- One of four corner posts that hold a roof and clear side sheets above a machine table. One post also carries the operator's control box.
- Datum: centre of the post's foot on the table, heights upward.
- Rails 30 mm square butt against two neighbouring faces, centred at 745 and 1,065 mm. Each rail has an M8 thread in its end.
- Sheets 6 mm thick fill the space between the rails. The post must hold 7.5 mm of their edge and leave 1.5 mm beyond it for growth.
- Two angle brackets hold the foot; their M6 holes lie 20 mm up.
- The control box hangs on M6 screws at 306 and 590 mm. Somebody may push its free edge, 280 mm from the post's face, with 150 N.
- All four posts should be alike. 48 a year, for indoor use.

Sheets, brackets, box and rails all want to grip the post at different heights, so I use a stock 30 x 30 slotted profile in 6063-T6, sawn to 1,080 mm. That ends it flush with the top of the upper rail. Nothing needs a thread: M6 slot nuts take the brackets and the box, whose 150 N at 295 mm from the post's axis twists it with 44 N m.

The slots are 9 mm deep, so a sheet that enters 7.5 mm keeps its 1.5 mm.

The rail screws have their heads inside the slot, where no key could reach them. A 6 mm hole right through the post at 745 and at 1,065 mm lets a 5 mm key in from the far side. I drill these holes in both directions at each height, so one post fits every corner. A jig sets them, and the post is anodised.

The part in FreeCAD (millimetres):

```python
"""Hood post."""

import FreeCAD as App
import Part
from FreeCAD import Vector

UP = Vector(0, 0, 1)
RIGHT = Vector(1, 0, 0)
BACK = Vector(0, 1, 0)
ORIGIN = Vector(0, 0, 0)

DECK = 850
HOOD_TOP, BAND_RAIL = 1930, 1595
PROFILE, SLOT, SLOT_LIP, SLOT_DEPTH, SLOT_ROOM, PROFILE_CORE = 30, 8.2, 2.2, 9, 16.5, 6.75
POST_L = HOOD_TOP - DECK
RAIL_LEVELS = (BAND_RAIL, HOOD_TOP - PROFILE / 2)


def boss(points, way, d, length):
    """A round that stands on each point, along way."""
    return [Part.makeCylinder(d / 2, length, p, way) for p in points]


def bore(shape, points, way, d, depth):
    """A round hole into the face that looks along way."""
    return shape.cut(boss(points, way * -1, d, depth))


def prism(corners, length):
    points = [Vector(x, y, 0) for x, y in corners]
    outline = Part.makePolygon(points + points[:1])
    return Part.Face(outline).extrude(UP * length)


def profile_outline():
    half, lip, floor = PROFILE / 2, PROFILE / 2 - SLOT_LIP, PROFILE / 2 - SLOT_DEPTH
    side = [(half, SLOT / 2), (lip, SLOT / 2), (lip, SLOT_ROOM / 2), (half - 4.5, SLOT_ROOM / 2), (floor, 4.2)]
    quarter = [(half, 1 - half), *[(x, -y) for x, y in side], *side[::-1], (half, half - 1)]
    return [p for turn in (lambda x, y: (x, y), lambda x, y: (-y, x), lambda x, y: (-x, -y), lambda x, y: (y, -x)) for p in (turn(*q) for q in quarter)]


def profile(length):
    return prism(profile_outline(), length).cut(boss([ORIGIN], UP, PROFILE_CORE, length))


part = profile(POST_L)
for way in (RIGHT, BACK):  # for the key, through to the rail screws
    part = bore(part, [way * (PROFILE / 2) + Vector(0, 0, z - DECK) for z in RAIL_LEVELS], way, 6, PROFILE)

result = part.removeSplitter()
Part.show(result)
```
